- Rear wall of a tracked carrier's hull, with the opening through which the battery is changed. It must seal against rain and hosing when the door is shut.
- Hull: 475 mm wide inside, of welded mild steel. The wall stands on the floor's top face (datum) and ends under a ledge 261 mm up.
- Door: its inside is parallel to this wall, 4 mm away. It leans 15° with its foot forward, and turns upright 243 mm above the datum. Two tubes that stiffen it, 416 mm long and between 53 and 202 mm above the datum, stand up to 25 mm in from its inside, so they reach through the opening.
- A foam seal, 10 mm wide, goes between door and wall and pushes with about 450 N in all.
- Battery: 23 kg, 270 wide and 155 high, its underside 32 mm above the datum. Plugs on its sides reach 160 mm left and 151 mm right of the middle. It slides in from behind with a slight tilt, and mustn't slide back out on a 30° climb.
- One per carrier, 60 a year.

Three things meet in this wall: a flat seat for the seal, a way in for the battery and a stop behind it. One 2 mm S235 sheet does all of them, laser-cut and folded once at the knee, so it follows the door and the seal's gap stays even. Its edges are welded to floor, walls and ledge, which stiffen it.

The opening is 430 × 180 with 6 mm corners. That passes the battery with its plugs and leaves room for hands beside it. Its lower edge is about 40 mm above the floor, some 8 mm higher than the battery's underside. The battery therefore goes in tilted, drops behind this sill and is kept by it on a climb.

Round the opening there is at least 15 mm of flat sheet before any wall or bend: 5 mm of land, then the 10 mm seal.

CAD program (CadQuery, mm):

```python
"""Door jamb. The tub's rear wall, welded to floor, walls and ledge: the sill, and the seat of the gasket.

X points forward, Y left, and Z up from the ground: the brief's datum, the floor's top face, is at Z = 147.5."""

import math
import cadquery as cq

THIN = 2
TUB_T = 2.5
BEND_R = 3
TAIL_X = -677
COVER_SPACER = (5.3, 8, 4)  # bore, outside, length: the length is also the gap between door and wall
TUB_HALF, FLOOR_Z, SPONSON_Z = 240, 145, 415
TUB_IN = TUB_HALF - TUB_T
SHELL_SPACER = (6.4, 12, COVER_SPACER[2])  # bore, outside, length: these stand on the ledge, under the carrier's upper body
LEDGE_Z = SPONSON_Z - SHELL_SPACER[2]
WALL_TOP = LEDGE_Z - TUB_T
FLOOR_TOP = FLOOR_Z + TUB_T
DOOR_KNEE = 390
DOOR_LEAN = 15
JAMB_BACK, DOORWAY, DOORWAY_UP = THIN + COVER_SPACER[2], (430, 180), 135  # behind the door's face
HINGE_R = 3.5
LEAN = math.radians(DOOR_LEAN)
HINGE_Z = FLOOR_Z - HINGE_R
HINGE_X = TAIL_X + (DOOR_KNEE - HINGE_Z) * math.tan(LEAN) - HINGE_R / math.cos(LEAN)
DOOR = cq.Plane(origin=(HINGE_X, 0, HINGE_Z), xDir=(0, -1, 0), normal=(-math.cos(LEAN), 0, -math.sin(LEAN)))


def behind_door(depth, z):
    """The x of a face that leans with the door, so far behind it."""
    return TAIL_X + (DOOR_KNEE - z) * math.tan(LEAN) + depth / math.cos(LEAN)


brow = TAIL_X + JAMB_BACK
knee = DOOR_KNEE + JAMB_BACK * math.tan(LEAN / 2)
inner_knee = knee + THIN * math.tan(LEAN / 2)
foot = behind_door(JAMB_BACK, FLOOR_TOP)

jamb = (
    cq.Workplane("XZ")
    .polyline([
        (brow, WALL_TOP),
        (brow, knee),
        (foot, FLOOR_TOP),
        (foot + THIN * math.cos(LEAN), FLOOR_TOP + THIN * math.sin(LEAN)),
        (brow + THIN, inner_knee),
        (brow + THIN, WALL_TOP),
    ])
    .close()
    .extrude(TUB_IN, both=True)
    .edges(cq.selectors.NearestToPointSelector((brow, 0, knee)))
    .fillet(BEND_R + THIN)
    .edges(cq.selectors.NearestToPointSelector((brow + THIN, 0, inner_knee)))
    .fillet(BEND_R)
)

doorway = (
    cq.Workplane(DOOR)
    .workplane(offset=-HINGE_R - JAMB_BACK)
    .center(0, DOORWAY_UP)
    .placeSketch(cq.Sketch().rect(*DOORWAY).vertices().fillet(6))
    .extrude(-THIN)
)

result = jamb.cut(doorway)
```
